- Closes a small resin-filled electrical housing by hand, before the resin sets, and holds two leads upright while it cures.
- Datum: centre of the housing's rim; x along, y to the rear, z up. Sizes in mm.
- Rim: 33.5 × 17 outside; mouth 28.1 × 14.6, corner radius 0.8.
- Each end has a channel 12 wide and 1.5 deep, with a central ramp 5.5 wide. The ramp slopes out from the rim to 1.2 proud at z −3.6, and ends in a flat underside at z −5.8.
- Leads: 2.35 across, at x ±8, y 5.9. Their upper ends already carry terminals 6.4 wide.
- Resin surface at z −1.8. A component below it reaches z −3.5 within x ±6, y −3.6 to 3.1.
- Height free above the rim: 4.
- UL 94 V-0; −10 to +60 °C; 50,000 a year.

The terminals can't pass through a hole that fits the lead, so the leads enter from the rear through two open notches, 3 mm wide and 3.8 mm deep. Each lead rests against the end of its notch.

I mould the lid in V-0 PA6, 1.2 mm thick. A loop at each end, 1.15 mm thick, catches 0.8 mm under its ramp with 0.15 mm of play. The loop windows run up through the top, so a two-part mould needs no slide.

On a rigid root the legs would strain 1.5 × 1.15 × 0.8 / 5.95² = 3.9%. The lid's edge bends with them, and I estimate about 1%, still to be tested.

A lip 3 mm deep dips 1.2 mm into the wet resin, which locks the lid and takes up the play once cured. It runs round the component, not over it. It has 0.1 mm of play in the mouth, and a chamfer 0.45 mm wide and 0.8 mm high leads it in.

The model, in FreeCAD:

```python
"""Lid."""

import math

import FreeCAD as App
import Part
from FreeCAD import Vector

WIDTH, DEPTH, RIM_Z = 33.5, 17, 22.8
WALL = 1.2
DRAFT = 0.5
EDGE_R, ROOT_R = 0.4, 0.3
CHANNEL_D = 1.5
RAMP_Z = 17
ROOM_W, ROOM_D, ROOM_R = WIDTH - 2 * (CHANNEL_D + WALL), DEPTH - 2 * WALL, 0.8
LID_T, LID_R = 1.2, 0.5
LOOP_W, LOOP_T, LOOP_L = 11.4, 1.15, 7.8
WINDOW_W, LATCH_PLAY = 6, 0.15
NOTCH_W, NOTCH_D = 3, 3.8
LIP_T, LIP_H, LIP_PLAY = 0.9, 3, 0.1
LIP_LEAD_W, LIP_LEAD_H = 0.45, 0.8
LEAD_PITCH = 16

SLOPE = math.tan(math.radians(DRAFT))
TOL = 0.01


def drafted_box(x, width, depth, z, length):
    """A box centred on (x, 0) that runs down from z and narrows by the draft."""
    wires = []
    for drop in (0, length):
        dx, dy = width / 2 - drop * SLOPE, depth / 2 - drop * SLOPE
        corners = [(x - dx, -dy), (x + dx, -dy), (x + dx, dy), (x - dx, dy), (x - dx, -dy)]
        wires.append(Part.makePolygon([Vector(px, py, z - drop) for px, py in corners]))
    return Part.makeLoft(wires, True, True)


def rounded_rectangle(width, depth, radius, z=0, inset=0):
    """The wire of a centred rectangle with round corners, moved inwards by inset."""
    x, y, r = width / 2 - inset, depth / 2 - inset, radius - inset
    k = r * (1 - math.sqrt(0.5))
    return Part.Wire([
        Part.LineSegment(Vector(r - x, -y, z), Vector(x - r, -y, z)).toShape(),
        Part.Arc(Vector(x - r, -y, z), Vector(x - k, k - y, z), Vector(x, r - y, z)).toShape(),
        Part.LineSegment(Vector(x, r - y, z), Vector(x, y - r, z)).toShape(),
        Part.Arc(Vector(x, y - r, z), Vector(x - k, y - k, z), Vector(x - r, y, z)).toShape(),
        Part.LineSegment(Vector(x - r, y, z), Vector(r - x, y, z)).toShape(),
        Part.Arc(Vector(r - x, y, z), Vector(k - x, y - k, z), Vector(-x, y - r, z)).toShape(),
        Part.LineSegment(Vector(-x, y - r, z), Vector(-x, r - y, z)).toShape(),
        Part.Arc(Vector(-x, r - y, z), Vector(k - x, k - y, z), Vector(r - x, -y, z)).toShape(),
    ])


def lid_windows():
    """The windows of both loops, which run up through the lid."""
    length = LID_T + RIM_Z - RAMP_Z + LATCH_PLAY
    return [drafted_box(x, 2 * CHANNEL_D, WINDOW_W, LID_T, length) for x in (-WIDTH / 2, WIDTH / 2)]


lip_w, lip_d = ROOM_W - 2 * LIP_PLAY, ROOM_D - 2 * LIP_PLAY
windows = lid_windows()
lid = Part.Face(rounded_rectangle(WIDTH, DEPTH, LID_R)).extrude(Vector(0, 0, LID_T))

# Latch loops
loop_x = (WIDTH - LOOP_T) / 2
loops = [drafted_box(x, LOOP_T, LOOP_W, 0, LOOP_L) for x in (-loop_x, loop_x)]
lid = lid.multiFuse(loops).removeSplitter()
roots = [
    e for e in lid.Edges
    if abs(e.CenterOfMass.z) < TOL
    and abs(e.CenterOfMass.y) < TOL
    and abs(abs(e.CenterOfMass.x) - (WIDTH / 2 - LOOP_T)) < TOL
]
lid = lid.makeFillet(ROOT_R, roots)
for window in windows:
    lid = lid.cut(window)
lid = lid.makeFillet(EDGE_R, [e for e in lid.Edges if e.CenterOfMass.z > LID_T - TOL])

# Lip that leads the lid into the mouth and dips into the wet resin
lead_z = LIP_H - LIP_LEAD_H
lip = Part.makeLoft([
    rounded_rectangle(lip_w, lip_d, ROOM_R),
    rounded_rectangle(lip_w, lip_d, ROOM_R, -lead_z, lead_z * SLOPE),
    rounded_rectangle(lip_w, lip_d, ROOM_R, -LIP_H, LIP_H * SLOPE + LIP_LEAD_W),
], True, True)
lid = lid.fuse(lip).removeSplitter()
pocket_w, pocket_d = lip_w - 2 * LIP_T, lip_d - 2 * LIP_T
pocket = Part.makeLoft([
    rounded_rectangle(pocket_w, pocket_d, EDGE_R),
    rounded_rectangle(pocket_w, pocket_d, EDGE_R, -LIP_H, -LIP_H * SLOPE),
], True, True)
pocket = pocket.makeFillet(ROOT_R, [e for e in pocket.Edges if e.CenterOfMass.z > -TOL])
lid = lid.cut(pocket)

# Notches for the leads, open to the rear
notch_r = NOTCH_W / 2
notch_y = DEPTH / 2 - NOTCH_D
notch_z = LID_T + LIP_H
for x in (-LEAD_PITCH / 2, LEAD_PITCH / 2):
    left = Vector(x - notch_r, notch_y + notch_r, -notch_z)
    right = Vector(x + notch_r, notch_y + notch_r, -notch_z)
    end = Part.Arc(left, Vector(x, notch_y, -notch_z), right).toShape()
    sides = Part.makePolygon([
        right,
        Vector(x + notch_r, DEPTH / 2 + NOTCH_D, -notch_z),
        Vector(x - notch_r, DEPTH / 2 + NOTCH_D, -notch_z),
        left,
    ])
    notch = Part.Face(Part.Wire([end] + sides.Edges)).extrude(Vector(0, 0, 2 * notch_z))
    lid = lid.cut(notch)

result = lid
Part.show(result)
```
